A thermoelectric module, 40 × 40 mm, chills a 96 mm square plate on a desert rover to draw dew, and this part must carry off the 16 W from its hot side with no more than 20 K of rise. The module sits in the middle of the part's flat upper face. Four M3 screws come down from the plate around it, 54 mm apart along the slope and about 44 mm across, where the plate can be drilled to suit; nobody can hold their nuts. The part rests on a support with an 80 mm fan beneath, both held by M3 studs at the corners of a 71.5 mm square; the fan draws air past the part from its open ends. The height is limited to 15 mm; 12 are needed a year.

Air enters at two ends and leaves downward, so straight fins suit it, and a stock extruded profile gives them without tooling. I saw 96 mm lengths of 6063 section with a 3 mm base and fourteen 1.5 mm fins, 12 mm high in all. With the fan I estimate 1 K/W, so 16 W makes 16 K; that is to be tested.

The fin pitch of 7.27 mm also solves the nuts. The gap between fins is 5.77 mm and an M3 nut is 5.5 mm across its flats, so a nut in the gap cannot turn. I therefore set the screws exactly six pitches apart across the fins, 43.6 mm, which puts each in the middle of a gap.

The four 3 mm stud holes on the 71.5 mm square also fall between fins. The studs press into the base and hold support and fan from below.

The part in CadQuery (millimetres):

```python
"""Heat sink."""

import cadquery as cq

CLEAR = {3: 3.4, 4: 4.5, 5: 5.5}  # clearance holes by screw size
COLD, SINK_HIGH, SINK_BASE, FINS, FIN = 96, 12, 3, 14, 1.5
FIN_PITCH = (COLD - FIN) / (FINS - 1)
COLD_SCREWS = (54, 6 * FIN_PITCH)  # each nut lies captive between two fins
FAN_HOLES = 71.5
STUD_D = 3
SIDES = (-1, 1)


def corners(x, y):
    return [(i * x, j * y) for i in SIDES for j in SIDES]


UNIT_SCREWS = corners(COLD_SCREWS[0] / 2, COLD_SCREWS[1] / 2)
FAN_STUDS = corners(FAN_HOLES / 2, FAN_HOLES / 2)

sink = (
    cq.Workplane("XY")
    .rect(COLD, COLD)
    .extrude(-SINK_BASE)
    .rarray(1, FIN_PITCH, 1, FINS)
    .rect(COLD, FIN)
    .extrude(-SINK_HIGH)
    .pushPoints(UNIT_SCREWS)
    .hole(CLEAR[3])
    .pushPoints(FAN_STUDS)
    .hole(STUD_D)
)

result = sink
```
